The turret of a tablet press turns at 30 rpm on an upright shaft. This part holds the shaft's two main bearings and stands on the machine's body.

Heights are from the body's seat.
- Body: bore 200 mm, 34 mm deep, opened to 203 mm over its first 1.5 mm; six M12 threads on radius 125 mm, from 0° in steps of 60°.
- Lower taper bearing: outer ring 140 mm, put in from below, back face at -20.
- Upper taper bearing: outer ring 160 mm, put in from above, back face at 250.
- A 139 mm grease shield turns under the lower bearing, its underside at -51.25.
- The shaft between the bearings is 86 mm thick.
- A cam plate lies on top at 287, with a 159.9 mm spigot 4 mm deep, six 11 mm holes on radius 125 mm from 30°, and 8 mm dowels at 0° and 180°.
- Turret about 300 kg; cams press down with 2 kN on each side.
- Both bearings must take grease from outside.
- Rollers stand outside radius 170 mm.
- 60 a year.

Bearings 270 mm apart must share one axis with the bore in the body, or the turret runs out of line with its rollers. One casting does this: its 200 mm pilot and both bearing seats are turned in a single holding.

The loads are a 300 kg turret and 2 kN on each side, mostly compression, so grey iron GJL-300 is enough. The inside widens to 160 mm between narrower rings that back the bearings. A full-mould foam pattern forms that belly without a core box, which suits 60 a year.

Two 286 mm flanges, 22 and 20 mm thick, take body and cam plate. Between them the neck is drawn in to 192 mm, with a 16 mm wall, which leaves room for the M12 screw heads.

The upper 160 mm seat runs on to the top face, so the cam plate's spigot centres in the same bore. Below, the wall ends 2.75 mm under the grease shield and leaves it a 0.5 mm gap. Drillings through both flanges bring grease to the bearings.

CAD program (FreeCAD, mm):

```python
"""Spindle housing; z = 0 lies 680 mm below the body's seat."""

import math
import FreeCAD as App
import Part
from FreeCAD import Vector

UP, DOWN = Vector(0, 0, 1), Vector(0, 0, -1)


def sin(angle):
    return math.sin(math.radians(angle))


def cos(angle):
    return math.cos(math.radians(angle))


def polar(radius, angle, about=(0, 0)):
    return about[0] + radius * cos(angle), about[1] + radius * sin(angle)


def bolt_circle(radius, count, start=0):
    return [polar(radius, start + 360 * k / count) for k in range(count)]


CLEAR = {3: 3.4, 4: 4.5, 5: 5.5, 6: 6.6, 8: 9, 10: 11, 12: 13.5, 16: 17.5, 20: 22}  # ISO 273
PITCH = {3: 0.5, 4: 0.7, 5: 0.8, 6: 1, 8: 1.25, 10: 1.5, 12: 1.75, 16: 2, 24: 3, 36: 4}
RUN = 0.05  # play of a running fit, off the shaft
BODY_TOP = 680
SPINDLE_TOP, UPPER_CUP_Z, LOWER_CUP_Z = 967, 930, 660
SPINDLE_SCREWS, SEAT_SCREWS, SEAT_DOWELS = bolt_circle(125, 6), bolt_circle(125, 6, 30), bolt_circle(125, 2)
SPINDLE_PILOT, SPINDLE_FLANGE_R, SPINDLE_FOOT_T, SHIELD_T = 200, 143, 22, 3
NIPPLE_ANGLE, NIPPLE_Z = 105, (BODY_TOP + 11, SPINDLE_TOP - 7.5)
TAPER_BEARINGS = {30218: (90, 160, 32.5, 30, 26), 30216: (80, 140, 28.25, 26, 22), 30207: (35, 72, 18.25, 17, 15)}  # ISO 355: bore, outside, width, cone, cup


def at_z(points, z):
    return [Vector(x, y, z) for x, y in points]


def drill(diameter, points, depth, way=DOWN):
    return [Part.makeCylinder(diameter / 2, depth, point, way) for point in points]


def core_size(d, pitch=None):
    return round(d - (pitch or PITCH[d]) + 0.01, 1)


def half_section(*points):
    """The (radius, z) outline of a turned piece; a third number rounds that corner, or chamfers it if it is negative."""
    corners = [Vector(point[0], 0, point[1]) for point in points]
    ends = []
    for k, corner in enumerate(corners):
        size = points[k][2] if len(points[k]) > 2 else 0
        back = (corners[k - 1] - corner).normalize()
        ahead = (corners[(k + 1) % len(corners)] - corner).normalize()
        half = back.getAngle(ahead) / 2
        reach = size / math.tan(half) if size > 0 else -size
        start, end = corner + back * reach, corner + ahead * reach
        turn = []
        if size > 0:
            middle = corner + (back + ahead).normalize() * (size / math.sin(half) - size)
            turn = [Part.Arc(start, middle, end).toShape()]
        elif size < 0:
            turn = [Part.LineSegment(start, end).toShape()]
        ends.append((start, turn, end))
    edges = []
    for k, (start, turn, end) in enumerate(ends):
        edges += [Part.LineSegment(ends[k - 1][2], start).toShape(), *turn]
    return Part.Face(Part.Wire(edges))


def turned(*points):
    return half_section(*points).revolve(Vector(0, 0, 0), UP, 360)


def ream(diameter, points, depth, lead_in=1):
    """A reamed or bored fit with its lead-in."""
    r = diameter / 2
    hole = turned((0, 0), (r + lead_in, 0), (r, -lead_in), (r, -depth), (0, -depth))
    return [hole.translated(point) for point in points]


SPINDLE_NUT_Z = LOWER_CUP_Z - TAPER_BEARINGS[30216][2] - SHIELD_T


def nipple_places():
    return [Vector(*polar(SPINDLE_FLANGE_R, NIPPLE_ANGLE), z) for z in NIPPLE_Z]


foot, pilot, flange, seat = SPINDLE_NUT_Z - 2.75, (SPINDLE_PILOT - RUN) / 2, SPINDLE_FLANGE_R, BODY_TOP + SPINDLE_FOOT_T
housing = turned((70, foot, -1.5), (pilot, foot, -3), (pilot, BODY_TOP, 1.5), (flange, BODY_TOP, -1), (flange, seat, -1), (106, seat, 4), (96, seat + 20, 20), (96, SPINDLE_TOP - 40, 20), (106, SPINDLE_TOP - 20, 4),
                 (flange, SPINDLE_TOP - 20, -1), (flange, SPINDLE_TOP, -1), (80, SPINDLE_TOP, -1), (80, UPPER_CUP_Z, 1), (70, UPPER_CUP_Z), (70, UPPER_CUP_Z - 12), (80, UPPER_CUP_Z - 30),
                 (80, LOWER_CUP_Z + 40), (62, LOWER_CUP_Z + 12), (62, LOWER_CUP_Z), (70, LOWER_CUP_Z, 1))
housing = housing.cut(drill(CLEAR[12], at_z(SPINDLE_SCREWS, BODY_TOP), SPINDLE_FOOT_T, UP))
housing = housing.cut(drill(10, at_z(SEAT_SCREWS, SPINDLE_TOP), 20))  # M10, also for lifting eyes
housing = housing.cut(ream(8, at_z(SEAT_DOWELS, SPINDLE_TOP), 16, lead_in=0.5))
inward = Vector(-cos(NIPPLE_ANGLE), -sin(NIPPLE_ANGLE), 0)
housing = housing.cut(drill(6, nipple_places(), 8, inward))  # M6
housing = housing.cut(drill(core_size(6), nipple_places(), 75, inward))

result = housing.removeSplitter()
Part.show(result)
```
